- Needed: 250 lids a year for the floor between the two cheeks of a robot's turret. The opening gives a fitter access to the waist screws.
- Datum: waist axis on the floor's face; x forward, z up.
- Opening: 83 across, with flats at y = ±39.5.
- Floor: four M4 threads at (±31, ±37); a 3 mm rubber seal, squeezed to 2.4.
- Cheeks: at y = ±46.5, with a 2 mm fillet at their foot. In front, a raised lip starts at x = 58.
- Above: the upper arm's hub, 65 in radius, turns about a cross axis at x = 40, z = 78, so only 13 is free under it. Behind the hub the arm's underside comes lower: leaned fully back, it leaves 9.8 over the rear threads and 8.2 over the floor at x = -54.
- Coolant and chips collect here; no one stands on it.

Height is the tight limit, so the lid is flat. In 2.5 mm sheet with button screws it ends at 2.4 + 2.5 + 2.2 = 7.1 above the floor, and the hub clears it by nearly 6. The arm leaned fully back comes closer: it clears the rear screws by 9.8 - 7.1 = 2.7 and the sheet's rear edge by 8.2 - 4.9 = 3.3. A domed lid would spend that room for nothing.

It measures 108 × 90. Across the turret that leaves 1.5 to each cheek and a 5.5 mm land for the seal beside the opening's flats. In front it stops 4 short of the lip. The corners have a 16 radius.

The four 4.5 holes sit toward the corners, where the round opening curves away and leaves room for a thread. DC01 is cheap, the laser needs no tool for it, and paint keeps the coolant off.

The part in FreeCAD (millimetres):

```python
"""Deck cover. z = 0 is its underside, which lies on the squeezed seal, 2.4 above the floor's face."""

import FreeCAD as App
import Part
from FreeCAD import Vector

CLEAR = {2.5: 2.9, 3: 3.4, 4: 4.5, 5: 5.5, 6: 6.6, 8: 9, 10: 11}


def corners(x, y, centre=(0, 0)):
    return [(centre[0] + a * x, centre[1] + b * y) for a, b in ((1, -1), (1, 1), (-1, 1), (-1, -1))]


def rounded(x0, x1, y0, y1, r, thick):
    """A rectangular plate with rounded corners."""
    plate = Part.makeBox(x1 - x0, y1 - y0, thick, Vector(x0, y0, 0))
    upright = [e for e in plate.Edges if e.BoundBox.ZLength > thick / 2]
    return plate.makeFillet(r, upright)


LID_THICK = 2.5
DECK_COVER = rounded(-54, 54, -45, 45, 16, LID_THICK)
DECK_TAPS = (4, corners(31, 37))  # for screws of size m


def flat(plate, thick, holes):
    """A piece cut from sheet, with clearance holes for the given screws."""
    m, points = holes
    return plate.cut([Part.makeCylinder(CLEAR[m] / 2, thick + 2, Vector(x, y, -1)) for x, y in points])


result = flat(DECK_COVER, LID_THICK, DECK_TAPS)
Part.show(result)
```
